A tiny slide switch sits inside a quadcopter's body, out of a finger's reach. This part lets the user work it from outside.

Datum: the seam between the body's halves, heights up from it; depths inward from the body's widest point on the right; mm.
- Opening in the flank, which lies 0.2 deep here: 6.2 long and 2.2 high, up from the seam. The wall is 1.05 thick. The lower half's wall bounds the opening below, its inner face at depth 1.1.
- Switch knob: 1.3 long, at heights 1.1 to 1.9, its tip at depth 2.15. The switch's body starts at depth 3.65.
- The switch stands on a circuit board, which lies at heights 0 to 0.8 with its edge at depth 2.7.
- Travel: 1.5 along the flank, centred on the opening.
- It is laid in before the halves close, and mustn't fall out or leave the opening uncovered at either end of travel.
- It may stand at most 0.3 out of the flank, or a pocket could switch it.
- Operated by fingernail. 200,000 a year.

The cap has three layers. Outside, a 4 x 2 block fills the opening's height, stands about 0.2 out of the flank and has three grooves for a fingernail. With 1.5 of travel and 0.1 of play each way it keeps 0.25 free at each end, so the switch's own stops end the movement.

Behind it a flange 8.3 long and 1.15 thick keeps the cap in. At the end of travel, pushed to the end of its play, it reaches 4.15 - 0.85 = 3.3 from the middle. The opening ends at 3.1, so it stays covered with 0.2 to spare. A flange 7.8 long would reach only 3.9 - 0.85 = 3.05 and show a slit of 0.05.

Below, the block starts 0.1 above the seam, and the cap can rise by 2.2 - 2.1 = 0.1. If the flange started level with the block, a slit of up to 0.2 could show along the seam as well. So the flange reaches down to 0.3 below the seam, behind the lower half's wall: risen, it still reaches 0.3 - 0.1 = 0.2 past the opening's edge. Slid out to depth 1.25, it clears that wall by 1.25 - 1.1 = 0.15. The slot for the knob runs down through the flange's lower edge, as the knob comes in from below with its board.

The flange lies 1.3 - 0.2 - 1.05 = 0.05 behind the wall, and nothing holds the cap inward. Slid out against the wall, it stands 1.3 - 1.05 = 0.25 out of the flank, within the limit of 0.3. With its outer face 0.1 further in, the flange would let the cap stand 1.4 - 1.05 = 0.35 out, 0.05 over the limit.

Inside, two prongs form a fork 1.5 wide round the 1.3 knob. That leaves 0.2 of lost motion but lets the cap and switch go in separately. The fork overlaps the knob by 1.1 and stops 0.4 short of the switch's body. It is injection moulded in ABS, parted at the flange.

CAD program (CadQuery, mm):

```python
"""Switch cap."""

import math
import cadquery as cq

WALL = 1.0
PLAY = 0.1  # a side, where mouldings run on each other
SEAM_Z = 15.2
HALF_WIDTH = 12.5
BOARD_T = 0.8
BOARD_TOP = SEAM_Z + BOARD_T
SWITCH_AT = (-2.8, -7.25)
SWITCH = (6.7, 2.6, 1.4)
SWITCH_FRONT = -1.6
KNOB = (1.3, 1.5, 0.8)
CAP = (4, 2)
CAP_FLANGE = (8.3, 3.1, 1.15)
CAP_SINK = 0.3  # the flange reaches so far below the seam, behind the lower shell's wall
CAP_Y = 11.2
PRONG_L = 0.8
FAR = 80


def block(x, y, z):
    """A box between the limits given on each axis."""
    return cq.Workplane("XY", origin=(min(x), min(y), min(z))).box(
        abs(x[1] - x[0]), abs(y[1] - y[0]), abs(z[1] - z[0]), centered=False
    )


def around(centre, size):
    return centre - size / 2, centre + size / 2


def make_switch_cap():
    """z points out of the body from the flange's outer face, y up from the seam"""
    knob_y = BOARD_TOP + 2 * PLAY - SEAM_Z
    knob_tip = CAP_Y + SWITCH_AT[1] + SWITCH_FRONT - KNOB[1]
    fork = KNOB[0] + 2 * PLAY

    flange = block(around(0, CAP_FLANGE[0]), (-CAP_SINK, CAP_FLANGE[1] - CAP_SINK), (-CAP_FLANGE[2], 0))
    button = block(around(0, CAP[0]), (PLAY, PLAY + CAP[1]), (0, HALF_WIDTH - CAP_Y))
    grooves = (  # for a fingernail
        cq.Workplane("XZ", origin=(0, PLAY + CAP[1], HALF_WIDTH - CAP_Y))
        .rarray(1.3, 1, 3, 1)
        .polygon(4, 0.55 * math.sqrt(2))
        .extrude(CAP[1])
    )
    prongs = block(
        around(0, fork + 2 * WALL),
        (knob_y, knob_y + SWITCH[2]),
        (-CAP_FLANGE[2] - PRONG_L, -CAP_FLANGE[2]),
    )
    # open below, where the knob comes in
    slot = block(around(0, fork), (-FAR, knob_y + SWITCH[2]), (-FAR, -knob_tip + 2 * PLAY))

    return flange.union(button).cut(grooves).union(prongs).cut(slot)


result = make_switch_cap()
```
